An aluminium arm holds a 6 mm shaft at one end only, and this piece goes between them. Datum is the arm's end face, on the shaft's axis. The arm has an 8 mm hole there, 11 mm deep, with a 0.3 mm bevel at its mouth, and a 5.5 mm hole runs on to the nut's face, 14.5 mm from the datum. Across the hole the arm's end is only 12 mm thick, and on one side it stops 6 mm from the axis, with 3 mm bevels on the two corners there. The shaft's journal is 5.99 mm and must slide in by hand at final assembly.

Next to the arm sits a 6 x 17 x 6 bearing in a link that turns against the arm. Its inner ring, 9.5 mm across, must be supported; its outer ring starts at 14.6 mm diameter and must not be touched. Link and arm need at least 1 mm between them. A nut clamps the stack with 7 kN, and the shaft brings up to 6.2 N m of bending. The grease should stay in the bearing. 1,200 a year.

The soft arm needs protecting from two things: a hard journal rocking in its hole, and 7 kN from a narrow inner ring. A flanged steel bush does both. Its shank, 8.03 mm by 10 mm long, is pressed into the 8 mm hole and stops 1 mm short of the bottom, so the flange always seats.

The flange is 14 mm across and spreads the clamp force over about 77 mm2 of the arm's end, or 7000 / 77 = 91 MPa. It stays inside the outer ring's 14.6 mm and covers the balls, which keeps grease in. Its 1.5 mm thickness is the gap between arm and link.

The bore is reamed to 6.02 mm, because pressing closes it a little and the shaft must still slide. The bush is turned from 42CrMo4, with shank, shoulder and bore in one chucking.

CAD program (build123d, mm):

```python
"""Arm bush. Its flange lies on the arm at z = 0, and shields the link's inner bearing"""

from collections import namedtuple
from build123d import *

LEAD_IN = 0.3
BearingSet = namedtuple("BearingSet", "bore outside race shoulder spacer")  # race: diameter over the inner ring; shoulder and spacer belong to the link, and play no part here
LINK_SET = BearingSet(6, 17, 9.5, 1, 12)
BUSH_D, BUSH_L, BUSH_PRESS, BUSH_FLANGE_D, BUSH_FLANGE_T = 8, 10, 0.03, 14, 1.5
BUSH_BORE = LINK_SET.bore + 0.02  # E7 as reamed; pressing the bush in closes it to a sliding fit


def bush_profile():
    r, bore, rim = (BUSH_D + BUSH_PRESS) / 2, BUSH_BORE / 2, BUSH_FLANGE_D / 2
    return [(bore, -BUSH_L), (r - LEAD_IN, -BUSH_L), (r, LEAD_IN - BUSH_L), (r, 0), (rim, 0), (rim, BUSH_FLANGE_T), (bore + LEAD_IN, BUSH_FLANGE_T), (bore, BUSH_FLANGE_T - LEAD_IN)]


profile = bush_profile()

with BuildPart() as part:
    with BuildSketch(Plane.XZ):
        Polygon(*profile, align=None)
    revolve(axis=Axis.Z)

result = part.part
```
